To lock a tilting table level, an M10 x 1 index plunger is held in front of one arm of its yoke. Datums are the arm's inner edge, with x outward, and the line of two M4 threads in its machined front pad, at x = 6.5 and 16.5 mm. The plunger's axis runs along x, 10.5 mm in front of the pad and 15.1 mm above the threads. Its nose is at x = -1, its thread is 24 mm long, and a 5 mm locknut goes on the outer side. The pad spans x = 0 to 24 and from 7.4 mm below the threads to 19.6 above; the arm round it is painted. The table swings past just inside the edge. If driven against, the pin sees 85 N across its axis at x = -5. Hands touch the part daily. One per table, 60 a year.

The pin's position rests on this part, so it is milled from one block of 304, which needs no paint where hands rub it. Milling alone would leave the edges of lug and foot sharp, and they could cut those hands, so the outer edges have a 0.5 mm chamfer. Only two kinds go without: the edges that lie against the pad, as no hand reaches them, and the lug's long edges, as its 45° bevels leave them blunt, at 135°.

A lug 11.5 mm long holds the plunger, from x = 1 to 12.5. It stays outside the arm's edge, clear of the table, and leaves 10.5 mm of the thread for the locknut. Round the M10 hole there are at least 4 mm of steel, and 3.5 at the lug's chamfered ends.

The foot is 6 mm thick, 21 wide and 11 high, with two M4 screws sunk 3 mm. It sits below the lug, so a key reaches both screws with the plunger in place. The 85 N, 16.5 mm inboard of the screws' middle, makes 1.4 N m, or 140 N on each at their 10 mm spacing. With half of the 85 N itself, the inner screw takes 183 N, which is little for M4.

The lug's back rests on the pad too. Its upper edge is cut away at 45° from where the pad ends, so the bracket never sits on paint.

CAD program (FreeCAD, mm):

```python
"""Plunger bracket.

The arm's inner edge is at x = -131 here, and outward is -x. The pad is the plane y = -81, with its front toward -y, and the M4 threads are at z = 216.4, with z up.
"""

import FreeCAD as App
import Part
from FreeCAD import Vector

CLEAR = {2: 2.4, 3: 3.4, 4: 4.5, 5: 5.5, 6: 6.6}  # ISO 273 medium
COUNTERBORE = {3: 6, 4: 7.5, 5: 9.5}
HALF_DEPTH = 81
PLUNGER_Y = -91.5
PLUNGER_Z = 231.5
PLUNGER_THREAD = 10
BRACKET_X, BRACKET_W, BRACKET_EYE, BRACKET_T, BRACKET_FOOT, BRACKET_SINK, BRACKET_CORNER = -132, 21, 11.5, 6, (211, 222), 3, 3
BRACKET_SCREWS = [(-137.5, 216.4), (-147.5, 216.4)]
BRACKET_EDGE = 0.5  # chamfer where hands touch; the edges against the pad and the lug's long edges, blunt at 135°, go without
TOL = 1e-3


def drilled(shape, places, d, depth, direction):
    return shape.cut([Part.makeCylinder(d / 2, depth, p, direction) for p in places])


def counterbored(shape, places, m, sink, depth, direction):
    shape = drilled(shape, places, COUNTERBORE[m], sink, direction)
    return drilled(shape, places, CLEAR[m], depth, direction)


def bracket_eye():
    """The plunger's lug seen along the plunger's axis."""
    points = [(-HALF_DEPTH, BRACKET_FOOT[1]), (-HALF_DEPTH, PLUNGER_Z + 4.5), (-HALF_DEPTH - 4.5, PLUNGER_Z + 9), (PLUNGER_Y - 5, PLUNGER_Z + 9), (PLUNGER_Y - 9, PLUNGER_Z + 5),
              (PLUNGER_Y - 9, PLUNGER_Z - 5), (PLUNGER_Y - 4.5, BRACKET_FOOT[1])]
    return Part.Face(Part.makePolygon([Vector(BRACKET_X, y, z) for y, z in points + points[:1]]))


def edges_at_x(shape, x):
    return [e for e in shape.Edges if abs(e.CenterOfMass.x - x) < TOL]


bracket = bracket_eye().extrude(Vector(-BRACKET_EYE, 0, 0))
# the lug's outer end
bracket = bracket.makeChamfer(BRACKET_EDGE, [e for e in edges_at_x(bracket, BRACKET_X - BRACKET_EYE)
                                             if e.CenterOfMass.y < -HALF_DEPTH - 1 and e.CenterOfMass.z > BRACKET_FOOT[1] + 1])
foot = Part.makeBox(BRACKET_W, BRACKET_T, BRACKET_FOOT[1] - BRACKET_FOOT[0],
                    Vector(BRACKET_X - BRACKET_W, -HALF_DEPTH - BRACKET_T, BRACKET_FOOT[0]))
bracket = bracket.fuse(foot).removeSplitter()
bracket = bracket.makeFillet(BRACKET_CORNER, [e for x in (BRACKET_X - BRACKET_W, BRACKET_X) for e in edges_at_x(bracket, x)
                                              if abs(e.CenterOfMass.z - BRACKET_FOOT[0]) < TOL])
# the inner end of lug and foot, and the foot's outer end; the chamfer runs on round the foot's corners
bracket = bracket.makeChamfer(BRACKET_EDGE, [e for x in (BRACKET_X - BRACKET_W, BRACKET_X) for e in edges_at_x(bracket, x)
                                             if e.CenterOfMass.y < -HALF_DEPTH - 1 and abs(e.CenterOfMass.z - BRACKET_FOOT[0] - BRACKET_CORNER) > 1])
# two edges end in the nook between lug and foot, and are cut up to it
nook, wedge = Vector(BRACKET_X - BRACKET_EYE, -HALF_DEPTH - BRACKET_T, BRACKET_FOOT[1]), BRACKET_EDGE * 2 ** 0.5
under_lug = Part.makeBox(wedge, BRACKET_W, wedge, nook + Vector(-wedge / 2, -BRACKET_W, -wedge / 2))
under_lug.rotate(nook, Vector(0, 1, 0), 45)
on_foot = Part.makeBox(BRACKET_W, wedge, wedge, nook + Vector(-BRACKET_W, -wedge / 2, -wedge / 2))
on_foot.rotate(nook, Vector(1, 0, 0), 45)
bracket = bracket.cut(under_lug).cut(on_foot)
bracket = drilled(bracket, [Vector(BRACKET_X, PLUNGER_Y, PLUNGER_Z)], PLUNGER_THREAD, BRACKET_EYE, Vector(-1, 0, 0))  # M10 x 1
bracket = counterbored(bracket, [Vector(x, -HALF_DEPTH - BRACKET_T, z) for x, z in BRACKET_SCREWS], 4, BRACKET_SINK, BRACKET_T, Vector(0, 1, 0))

result = bracket.removeSplitter()
Part.show(result)
```
